At the outer end of a drone's corner arm, one piece has to carry the motor and a lamp. Measure from the motor's axis at the pod's upper rim: x outward, z up, in mm.

- The arm is a 12 mm tube that rises 21° outward and ends at x −23.8, z −9.2. The top of its end has a notch, 3 wide and 3 long.
- The motor's foot, 32 across, stands at z −7 and has four M3 threads on a 25 circle, at 45° to the arm. Its shaft and a 7 mm clip reach 2.5 below the foot.
- The motor's bell, 41.5 across, turns above z 0.5.
- A cover closes the underside at z −19, with 2.2 mm thread-forming screws at (±10, 0). Its posts round these screws end at z −20.8, where the pod must meet them.
- The lamp, 19 by 11, faces outward at z −7. Its rim lies on the outside of the wall; its back, 17 by 9, reaches in to x 16.4. Leads come through the tube to motor and lamp.
- Thrust 12 N, torque 0.22 N m; rain.
- 12,000 a year.

The pod must hold the motor upright on a sloping tube. I mould it in PA6-GF30, which is stiff enough for the 12 N and light at the end of an arm.

A 2 mm floor carries the motor's foot. The screws come up through it from below, and an 11 mm hole clears shaft and clip. The round wall is 42 mm across, about the width of the bell.

The tube enters a socket 12.2 mm wide and 25 mm deep, with room for adhesive. At its mouth the thrust makes about 12 N x 0.047 m = 0.56 N m, so the socket flares into the pod's side instead of meeting it at a sharp step. A 2.9 mm key fits the tube's notch and sets the motor's axis while the adhesive cures.

Openings in the floor lead the wires up to the motor and give the lamp its room. Two bosses under the floor take the cover's screws.

The model, in CadQuery:

```python
"""Pod."""

import math
import cadquery as cq

DRAFT = 1.0
PILOT = 1.75
BOSS_D = 4.6
MOTOR_R, POD_TOP = 305, 361
SEAM_Z = 288
SEAM_R, RISE = {"side": 95, "corner": 115}, {"side": 18.5, "corner": 21}
SOCKET_D = 12.2
SOCKET_DEPTH = 25
TUBE_LENGTH = {"side": 182, "corner": 163}
KEY_W, KEY_LENGTH = 3, 3  # a notch in the end of the arm tube takes the key that clocks it
ROOT_LENGTH = 40
POD_D = 42
POD_DEPTH = 19
POD_DECK = 7
LAMP_Z = -7
LAMP_SIZE = (19, 11)
MOTOR_HOLES, POD_SCREWS = 25, [(-10, 0), (10, 0)]

X, Z = cq.Vector(1, 0, 0), cq.Vector(0, 0, 1)


def peg(d, at, way, length, draft=0):
    """A round pin or hole of diameter d at its start, which narrows along its way."""
    at = cq.Vector(at)
    if draft:
        return cq.Solid.makeCone(d / 2, d / 2 - length * math.tan(math.radians(draft)), length, at, way)
    return cq.Solid.makeCylinder(d / 2, length, at, way)


def tube_key():
    """Stands on top of a socket's floor, in the tube's notch."""
    low, high = 4.9, SOCKET_D / 2 + 0.4
    return (
        cq.Workplane("ZY")
        .center((low + high) / 2, 0)
        .rect(high - low, KEY_W - 0.1)
        .extrude(KEY_LENGTH - 0.2, taper=0.5)
        .val()
    )


def pod_socket(arm):
    """On the tube's end, in the pod's own frame, x outward along the tube."""
    along = ROOT_LENGTH - SOCKET_DEPTH + TUBE_LENGTH[arm]
    root = cq.Location((SEAM_R[arm] - MOTOR_R, 0, SEAM_Z - POD_TOP), (0, 1, 0), -RISE[arm])
    return root * cq.Location((along, 0, 0))


POD_WAIST = -POD_DECK - 2
arm = "corner"

r, socket = POD_D / 2, pod_socket(arm)
body = (
    cq.Workplane("XZ")
    .polyline([(0, -POD_DEPTH), (r - 0.15, -POD_DEPTH), (r, POD_WAIST), (r - 0.15, 0), (0, 0)])
    .close()
    .revolve(360, (0, 0, 0), (0, 1, 0))
    .union(cq.Workplane(obj=peg(18, X * 8, -X, SOCKET_DEPTH + 8, 2).moved(socket)))
)

# the socket flares into the pod
sections = [
    cq.Wire.makeEllipse(half_height, half_width, cq.Vector(), Z, X).moved(
        socket * cq.Location((x, 0, 0), (0, 1, 0), 90)
    )
    for x, half_width, half_height in ((-6, 8.3, 8.3), (2, 9.9, 8.5), (9, 13.5, 8.6))
]
body = body.union(cq.Workplane(obj=cq.Solid.makeLoft(sections)))
body = body.cut(cq.Workplane("XY", origin=(-60, -30, 0)).box(90, 60, 10, centered=False))

body = body.cut(peg(2 * r - 3.4, (0, 0, 0), -Z, POD_DECK, DRAFT))
body = body.cut(peg(2 * r - 3.4, (0, 0, -POD_DEPTH), Z, POD_DEPTH + POD_WAIST, DRAFT))

body = body.cut(peg(SOCKET_D, (0, 0, 0), -X, SOCKET_DEPTH).moved(socket))
body = body.cut(peg(9.6, -X, X, 8).moved(socket))
body = body.cut(peg(SOCKET_D + 1, X * -SOCKET_DEPTH, X, 0.6, 45).moved(socket))
body = body.union(cq.Workplane(obj=tube_key().moved(socket)))

for x0, x1, half in ((-20, -13, 5.5), (15.5, 20, 9.2)):  # ways for the wires and the lamp
    way = (
        cq.Workplane("XY", origin=(x0, -half, POD_WAIST - 1))
        .box(x1 - x0, 2 * half, 2 - POD_DECK - POD_WAIST, centered=False)
        .intersect(cq.Workplane(obj=peg(2 * r - 3.8, Z * -12, Z, 8)))
    )
    body = body.cut(way)

for x, y in POD_SCREWS:
    body = body.union(cq.Workplane(obj=peg(BOSS_D + 0.2, (x, y, POD_WAIST), -Z, 11.8, DRAFT)))
    body = body.cut(peg(PILOT, (x, y, POD_WAIST - 11.8), Z, 9))

motor_screws = (
    cq.Workplane("XY", origin=(0, 0, -5))
    .polarArray(MOTOR_HOLES / 2, 45, 360, 4)
    .circle(3.4 / 2)
    .extrude(-5)
)
body = body.cut(motor_screws).cut(peg(11, Z * -5, -Z, 5))

lamp = (
    cq.Workplane("YZ", origin=(15.6, 0, LAMP_Z))
    .rect(LAMP_SIZE[0] - 1.8, LAMP_SIZE[1] - 1.8)
    .extrude(23 - 15.6)
    .edges("|X")
    .fillet(1)
)
result = body.cut(lamp)
```
